Sintered nylon brackets on a small aircraft are screwed to aluminium plates, and the screws work loose as the nylon creeps. Design a small insert for the lugs that carries the screw's load past the nylon.

The lug is 3.0 mm thick with a 5.7 mm plain hole, and lies flat on the plate, whose own hole there is 3.4 or 4.2 mm across. The screw is an M3 button head, 5.7 mm across, tightened to about 1,000 N. The lug must still be held down against the plate, with pulls of some tens of newtons, and the insert must stay in the lug when the bracket is taken off. Around the hole there is a flat at least 9 mm across. Each aircraft has twelve such lugs, which makes 360 inserts a year.

The screw should clamp metal from head to plate, so this is a sleeve slightly longer than the lug is thick, with a flange above it. Under the flange it measures 3.3 mm, which makes 4.1 mm in all. A length of 3.0 mm would fail in a thick lug: sintered nylon strays by some 0.2 mm, and in a lug of 3.2 mm the foot would hang 0.2 mm above the plate. 1,000 N on the 25 mm² of nylon under the flange squeezes it by less than 0.1 mm, so the nylon would carry the load and creep as before. At 3.3 mm the sleeve stands on the plate even there, with 0.1 mm to spare. Lug and foot are pressed onto a waxed flat plate while the glue sets; it fills the gap of 0.1 to 0.5 mm under the flange, which so still holds the lug down.

The body is 5.5 mm across, which leaves 0.1 mm all round for glue; the bond keeps it in the lug. The bore is 3.2 mm. A 0.3 mm chamfer at the foot eases it into the hole and leaves a face 4.9 mm across. Round a 4.2 mm hole 5.0 mm² of it bears on the plate, so 1,000 N makes 200 MPa, under the 275 MPa or so at which 6061-T6 yields.

The flange is 8 mm across and 0.8 mm thick. It covers the screw's head and overlaps the nylon by 1.15 mm all round. All of it turns from bright bar: drilled, parted off, then faced on the flange.

CAD program (FreeCAD, mm):

```python
"""Lug sleeve."""

import FreeCAD as App
import Part
from FreeCAD import Vector

LUG_T = 3
SLEEVE_D, SLEEVE_BORE, SLEEVE_FLANGE, SLEEVE_EDGE = 5.5, 3.2, (8, 0.8), 0.3  # in every nylon lug, so that its screw clamps metal
SLEEVE_REACH = LUG_T + 0.3  # under the flange: a sintered lug may come out 0.2 thicker, and glue fills the gap
SLEEVE_H = SLEEVE_REACH + SLEEVE_FLANGE[1]


def turned(profile):
    """The section of a turned piece from (radius, z) corners."""
    points = [Vector(radius, 0, z) for radius, z in profile]
    return Part.Face(Part.makePolygon(points + points[:1]))


def make_lug_sleeve():
    """Bonded into a nylon lug, it stands on the plate at z = 0 and bears the screw's preload; its flange holds the lug down"""
    r, flange, way = SLEEVE_D / 2, SLEEVE_FLANGE[0] / 2, SLEEVE_BORE / 2
    section = turned([(way, 0), (r - SLEEVE_EDGE, 0), (r, SLEEVE_EDGE), (r, SLEEVE_REACH), (flange, SLEEVE_REACH), (flange, SLEEVE_H), (way, SLEEVE_H)])
    return section.revolve(Vector(0, 0, 0), Vector(0, 0, 1), 360)


result = make_lug_sleeve()
Part.show(result)
```
